A fitter moves the head of a glazing robot sideways, 50 mm each way, with this hand lever. It swings on a shoulder screw, 12 mm across and 8.4 mm long, against a flat steel plate. A 10 mm dowel, 62 mm above the pivot, drives the head through a slot.

The head resists with up to 1.7 kN when its bars run dry, and the fitter shouldn't need more than 480 N with both hands. The lever must also carry a locking plunger, M16 x 1.5, whose pin drops into holes in the plate 88 mm below the pivot. Behind the middle of the grip, the hand needs 50 mm to the plane of the plate. It is used in gloves and rain, and we make 80 a year.

The force sets the length. The middle of the grip is about 252 mm from the pivot, so 1.7 kN at 62 mm becomes 1.7 x 62 / 252 = 0.42 kN at the hand.

A laser-cut strip of 8 mm S355 fits the shoulder screw with 0.4 mm to spare. It is 26 mm wide and loaded on edge. At the pivot's hole, 420 N x 252 mm gives about 130 MPa. At the 16 mm plunger hole, where only 5 mm is left on each side, it is about 100 MPa.

The strip stays flat past the plunger and then bends out by 35 degrees, 135 mm below the pivot. That puts the middle of the grip some 85 mm off the plate's plane, and about 65 mm is left behind a 30 mm thick grip. So far out, the pull also twists the strip: 420 N x 81 mm, measured from the strip's middle, is 34 N m, or about 75 MPa of shear in the full 26 x 8 mm section. The holes leave less to take it. At the plunger's, the two 5 mm sides are 21 mm apart, middle to middle, and carry the twist as 34 N m / 21 mm = 1.6 kN each, one toward the plate and one away from it. That bends them most some 6 mm above and below the hole's middle, where each is 7.7 mm wide: 1.6 kN x 6 mm gives about 120 MPa. With the 85 MPa that the load on edge gives there, that makes about 205 MPa. The pivot's hole comes to much the same, and S355 yields at 355 MPa. The tang is 25 x 8 mm, the size of a stock push-on grip.

The dowel's hole is 0.02 mm under size, for a press fit, and the pivot's is 0.05 mm over, so that it turns. Both are cut small and reamed, as a laser doesn't hold hundredths in 8 mm steel. Edges are rounded to 0.3 mm.

The part in FreeCAD (millimetres):

```python
"""Shift lever. The origin is on the pivot's axis, in the face next to the plate; x points up, and z away from the plate."""

import math
import FreeCAD as App
import Part
from FreeCAD import Vector

RUN = 0.05
EDGE_BREAK = 0.3  # the round on the cut edges that a hand meets
LEVER_ARM = 62
LEVER_LATCH = 88
LEVER_T = 8
LEVER_W = 26
LEVER_R = 10
LEVER_KNEE = 135
LEVER_BEND = 35
LEVER_L = 175
LEVER_TANG = 25
PIVOT_D = 12
DOWEL_D = 10
LATCH_D = 16


def sin(degrees):
    return math.sin(math.radians(degrees))


def cos(degrees):
    return math.cos(math.radians(degrees))


def folded(t, r):
    """The section of the lever's strip, t thick, bent at the knee with the inside radius r."""
    reach = r + t
    centre = Vector(-LEVER_KNEE + reach * math.tan(math.radians(LEVER_BEND / 2)), -LEVER_W, reach)
    left = Vector(sin(LEVER_BEND), 0, cos(LEVER_BEND))  # across the tang
    middle = Vector(sin(LEVER_BEND / 2), 0, cos(LEVER_BEND / 2))
    up = Vector(0, 0, 1)
    tip = Vector(-LEVER_KNEE - LEVER_L * cos(LEVER_BEND), -LEVER_W, LEVER_L * sin(LEVER_BEND))
    end = Vector(LEVER_ARM + LEVER_W, -LEVER_W, 0)  # past the round end, which the plan cuts

    outside = [centre - way * reach for way in (left, middle, up)]
    inside = [centre - way * r for way in (up, middle, left)]
    return Part.Face(Part.Wire([
        Part.makeLine(tip, outside[0]),
        Part.Arc(*outside).toShape(),
        Part.makeLine(outside[2], end),
        Part.makeLine(end, end + up * t),
        Part.makeLine(end + up * t, inside[0]),
        Part.Arc(*inside).toShape(),
        Part.makeLine(inside[2], tip + left * t),
        Part.makeLine(tip + left * t, tip),
    ]))


LEVER_BORE, DOWEL_HOLE = PIVOT_D + RUN, DOWEL_D - 0.02


def lever_plan(end):
    """The lever seen on its face, about its pivot, with the tang running to end."""
    half = [(LEVER_ARM, LEVER_W / 2), (-LEVER_LATCH - LEVER_W / 2, LEVER_W / 2), (-LEVER_KNEE + 10, LEVER_TANG / 2), (end, LEVER_TANG / 2)]
    points = [Vector(x, y, 0) for x, y in half] + [Vector(x, -y, 0) for x, y in half[::-1]]
    nose = Part.Arc(points[-1], Vector(LEVER_ARM + LEVER_W / 2, 0, 0), points[0]).toShape()
    return Part.Face(Part.Wire(Part.makePolygon(points).Edges + [nose]))


lever = folded(LEVER_T, LEVER_R).extrude(Vector(0, 2 * LEVER_W, 0))
plan = lever_plan(-2 * LEVER_L).translated(Vector(0, 0, -LEVER_T))
lever = lever.common(plan.extrude(Vector(0, 0, LEVER_L)))
for d, x in [(LEVER_BORE, 0), (LATCH_D, -LEVER_LATCH), (DOWEL_HOLE, LEVER_ARM)]:
    lever = lever.cut(Part.makeCylinder(d / 2, 3 * LEVER_T, Vector(x, 0, -LEVER_T)))
lever = lever.removeSplitter()

# the round runs on along the tangent edges of the lever's end
edges = [e for e in lever.Edges if abs(e.CenterOfMass.y) > LEVER_TANG / 3 and abs(e.Length - LEVER_T) > 0.01]
result = lever.makeFillet(EDGE_BREAK, edges)
Part.show(result)
```
